- Upper part of a height-adjustable table leg; a smaller tube slides in it from below.
- Sliding tube: 25.4 mm square, with tapped 3/8-16 holes every 25.4 mm in one side. Two screws with 14.3 mm heads clamp it to the leg, on the side that faces the other leg of the frame.
- Heights, at the lowest setting, from the floor: first tapped hole 48.75 mm; underside of the table top 710.65 mm. The levelling foot's rim, 35 mm wide, reaches up to 12 mm and must stay clear.
- Rail: held by two 9 mm connector bolts, crosswise to the frame, 12.7 and 50.8 mm below the top's underside. The top must rest on the rail, never on the leg.
- Brace: a 25.4 x 63.5 mm steel tube, welded on at the upper end.
- Loads: 860 N downwards; 3 kN from each connector bolt.
- Kicked and wiped daily. 4,000 a year.

Stock square tube does all of this: 31.75 mm outside with a 2 mm wall, in S235 so that the brace can be welded on. It is sawn, drilled in a jig and powder-coated after welding.

The bore is 27.75 mm, so the 25.4 mm tube slides freely even with the coat, and the screws take up the play by drawing it against the wall.

The length is 685.8 mm. That puts the upper end 1.5 mm below the table top, more than the bolts' play, and the lower end 23 mm above the floor at the lowest setting, 11 mm clear of the foot's rim.

Two 10 mm holes for the clamping screws lie 25.4 and 50.8 mm up, in the inner wall only. The connector bolts have 9.5 mm holes through both walls. There is no crush tube: I estimate that the wall gives at about 7 kN, against 3 kN.

CAD program (OpenSCAD, mm):

```openscad
// Leg. Its lower end is at z = 0, 23.35 mm above the floor at the lowest setting; +y faces the other leg of its frame.

$fn = 96;

IN = 25.4;
LEG = 1.25 * IN;
LEG_L = 27 * IN;
TUBE_R = 3.2;
TUBE_WALL = 2;  // 14 gauge
BOLT_DROPS = [0.5 * IN, 2 * IN];
BOLT_HOLE = 9.5;
LEG_SINK = 1.5;  // below the rail's upper face, so that the play of the bolts never lets the leg lift the table top
BOLT_ZS = [for (drop = BOLT_DROPS) LEG_L + LEG_SINK - drop];
STEP = 1 * IN;
LOCK_ZS = [STEP, 2 * STEP];
LOCK_HOLE = 10;
eps = 0.01;

module rounded_square(size, r) {
    offset(r = r)
        square(size - 2 * r, center = true);
}

module tube() {
    linear_extrude(LEG_L)
        difference() {
            rounded_square(LEG, TUBE_R);
            rounded_square(LEG - 2 * TUBE_WALL, TUBE_R - TUBE_WALL);
        }
}

module bolt_holes() {
    for (z = BOLT_ZS)
        translate([0, 0, z])
            rotate([0, 90, 0])
                cylinder(d = BOLT_HOLE, h = 2 * LEG, center = true);
}

module lock_holes() {
    for (z = LOCK_ZS)
        translate([0, LEG / 2 + eps, z])
            rotate([90, 0, 0])
                cylinder(d = LOCK_HOLE, h = 2 * TUBE_WALL);
}

difference() {
    tube();
    bolt_holes();
    lock_holes();
}
```
